The lowest tray of a delivery robot rests on the base's cover and is lifted off by hand to reach the cover's screws. This part, used five times under the tray, carries it and keeps it in place.

- Datum: the cover's flat top.
- On it stand five M4 cap screw heads, 7 mm across and 4 mm high: one in the middle, and four at 105 mm across and 130 mm along.
- The underside of the tray's floor is 20.5 mm above the datum. The tray is formed ABS, 2.5 mm thick.
- The tray must drop on without tools, although the positions may be off by some tenths of a millimetre.
- Load: 10 kg, at worst over one support.
- Needed: 600 a year.

The screw heads are already there, so they can serve as locating pegs. Each support is a tube that drops over one of them. No latch is needed, and the tray lifts straight off.

A 9 mm bore leaves 1 mm round the 7 mm head. That takes up the scatter of five hand-cemented parts and still keeps the tray from sliding away. The bore runs right through, so either end can go down.

The part is ABS, so that solvent cement joins it to the tray. It is sawn from 20 mm rod to 20.5 mm and drilled. The end ring is 250 mm², and 100 N on one support makes 0.4 MPa.

The part in CadQuery (millimetres):

```python
"""Tray socket."""

import cadquery as cq

TRAY_WALL = 2.5
BOSS_D = 14
SOCKET_BORE = 9
TRAY_H = 33
TRAY_DEPTH = 10
TRAY_BOSS_L = TRAY_H - TRAY_DEPTH - TRAY_WALL

d = BOSS_D + 6
bore = SOCKET_BORE
length = TRAY_BOSS_L

result = cq.Workplane("XY").circle(d / 2).circle(bore / 2).extrude(length)
```
